A two-pole breaker has three plastic shells stacked to 36 mm. Two fasteners through the stack must hold it shut for life; this brief covers that fastener.

The holes are 3.1 mm wide. At both outer faces they end in a round recess, 5.6 mm wide and 1.7 mm deep, so the length between recess floors is 32.6 mm. Nothing may stand out of the recesses, because the switch's cover lies close against one face.

The shells are glass-filled nylon and mustn't crack when the stack is closed. In service, gas from an arc at 3 kA pushes them apart. That force isn't known and will have to be tested. The cabinet is dry and indoors. Each switch has two breakers, so we need 120,000 a year.

I use a hollow rivet, cut from brass tube of 3 mm outside and 2 mm bore and flared at both ends in the breaker. A thin tube end spreads with less force than a solid one, which spares the nylon under it. The tube must be bought annealed: flaring stretches its outer edge from 3 to 4.6 mm, by 53%, and hard-drawn brass splits well before that. Annealed stock tube only has to be sawn and tumbled, so the part needs no forming tool of its own before assembly.

- **Diameter:** 3 mm passes the 3.1 mm holes freely.
- **Heads:** 4.6 mm wide and 0.4 mm thick. They bear on the recess floors, fit inside the 5.6 mm recess and lie 1.3 mm below the outer face.
- **Blank:** 35.4 mm long, so 1.4 mm stands out at each end before flaring. That is 3.9 mm² x 1.4 mm = 5.5 mm³ of brass, which is what one head takes.

Whether the heads hold against arc gas at 3 kA is to be tested.

The model, in CadQuery:

```python
"""Rivet. Brass tube, flared at both faces of the breaker."""

import cadquery as cq

POLE = 18
RIVET_D = 3
RIVET_BORE = 2

grip = POLE - 1.7
rivet = (
    cq.Workplane("XY")
    .circle(RIVET_D / 2)
    .extrude(grip, both=True)
    .faces(">Z")
    .workplane()
    .circle(4.6 / 2)
    .extrude(0.4)
    .faces("<Z")
    .workplane()
    .circle(4.6 / 2)
    .extrude(0.4)
    .faces(">Z")
    .workplane()
    .hole(RIVET_BORE)
)

result = rivet
```
